A pull on a positioner's cable must not reach the fine leads inside. This part holds the cable where it leaves the base.
- Datum: the base's top face, above the cable's axis.
- The cable end is silicone tape wound to 9.6 mm round a bundle of leads 5.7 wide and 2.8 high. Its axis lies 0.1 below the datum.
- It rests in a round-bottomed groove in the base, 10 mm across.
- Two M2 screws come up through the base, 7.8 mm to either side of the axis. Their tips end 3.1 mm above the datum.
- Along the cable there is room for 9 mm.
- The leads must be held firmly but not crushed.
- Indoor use, 80 a year.

The tape is the spring here, so the clamp's depth sets the grip. Its arch has the tape's own 9.6 diameter, but its centre sits 1.2 lower than the cable's axis. Screwed down flat on the base, it squeezes the rubber by 1.2 of the 6.8 above and below the leads, about 18%. The fitter needs no torque setting.

I make it as a plain saddle, 21 wide, 7 long and 5.5 high, milled from 6061-T6 lying flat, with the threads cut afterwards in a jig. That leaves 2 over the arch and about 2.2 between the arch and each thread.

The M2 threads are blind and 4 deep, for 3.1 of screw. About 0.5 of metal remains above the drill points, so the drill's depth needs care. The upper corners are rounded R2. Nothing but the screws locates the clamp, which is enough for a cable.

The part in CadQuery (millimetres):

```python
"""Cable clamp."""

import math
import cadquery as cq

PITCH = {1.6: 0.35, 2: 0.4, 2.5: 0.45, 3: 0.5, 4: 0.7}
DRILL_ANGLE = 140
BASE_H = 7
SLEEVE_D = 9.6
SLEEVE_Z = 6.9
CLAMP_L = 7
CLAMP_W = 21
CLAMP_H = 5.5
CLAMP_CORNER = 2
CLAMP_SQUEEZE, CLAMP_SCREW_Y, CLAMP_TAP = 1.2, 7.8, (4, 4.7)  # 18% of the rubber over and under the leads


def tapped(m, thread, drill):
    r = (m - PITCH[m]) / 2
    point = r / math.tan(math.radians(DRILL_ANGLE / 2))
    return (
        cq.Workplane("XZ")
        .polyline([(0, 0), (m / 2, 0), (m / 2, thread), (r, thread), (r, drill), (0, drill + point)])
        .close()
        .revolve(360, (0, 0), (0, 1))
    )


sleeve = (
    cq.Workplane("YZ")
    .center(0, SLEEVE_Z - CLAMP_SQUEEZE - BASE_H)
    .circle(SLEEVE_D / 2)
    .extrude(CLAMP_L, both=True)
)

clamp = (
    cq.Workplane("XY")
    .box(CLAMP_L, CLAMP_W, CLAMP_H, centered=(True, True, False))
    .edges("|X and >Z")
    .fillet(CLAMP_CORNER)
    .cut(sleeve)
)
for side in (-1, 1):
    clamp = clamp.cut(tapped(2, *CLAMP_TAP).translate((0, side * CLAMP_SCREW_Y, 0)))

result = clamp
```
